- Two to a motor, 2,000 a year: one at each end of a rotor core. It holds the sheets together, backs the magnets' ends and gives metal to remove when the rotor is balanced.
- Shaft: ground steel seat, 24.03 mm, with a square corner at a 32 mm collar in front.
- Core: 52 mm across, with magnets on it up to a 54.2 mm circle. Glass tape is wound over magnets and rings together.
- Room: the nearest fixed part is 4 mm behind the core.
- Speed 3,000 rpm; rotor up to 120 °C. It must stay tight on the shaft, and must not short the magnets' field.

Aluminium does not carry the magnets' field, and is easily drilled for balance. But it outgrows the steel shaft: 24 x 11.6 x 10⁻⁶ x 100 K is 0.028 mm by 120 °C. I bore the ring to 23.95 mm, 0.08 under the seat, so about 0.05 of grip is left when hot.

That fit strains the bore by 0.08 / 24, or 0.33%, which is about 240 MPa. 6061 would be at its yield point, so the ring is 7075-T6.

It is turned and parted from hollow bar. The outside is 54.1 mm, just under the magnets' circle, so the tape runs on level and nothing lifts it. At 3 mm thick it leaves 1 mm to the fixed part behind. The bore has a 0.5 mm chamfer on one side, which leads it onto the shaft and clears the corner at the collar.

The part in OpenSCAD (millimetres):

```openscad
// Balance ring.

$fn = 192;

EDGE = 0.5;
CORE_BORE = 24;
CORE_PRESS = 0.03;
MAGNET_SEAT = 23.5;
MAGNET_T = 3.6;
ROTOR_D = 2 * (MAGNET_SEAT + MAGNET_T);
BALANCE_T = 3;
BALANCE_PLAY = 0.1;
BALANCE_SHRINK = 0.08;  // still tight at 120 C
BALANCE_EDGE = 0.3;

CORE_SEAT = CORE_BORE + CORE_PRESS;
BALANCE_D = ROTOR_D - BALANCE_PLAY;
BALANCE_BORE = CORE_SEAT - BALANCE_SHRINK;

module half_section() {
    r_in = BALANCE_BORE / 2;
    r_out = BALANCE_D / 2;
    polygon([
        [r_in, EDGE],
        [r_in + EDGE, 0],
        [r_out - BALANCE_EDGE, 0],
        [r_out, BALANCE_EDGE],
        [r_out, BALANCE_T - BALANCE_EDGE],
        [r_out - BALANCE_EDGE, BALANCE_T],
        [r_in + BALANCE_EDGE, BALANCE_T],
        [r_in, BALANCE_T - BALANCE_EDGE]
    ]);
}

rotate_extrude() half_section();
```
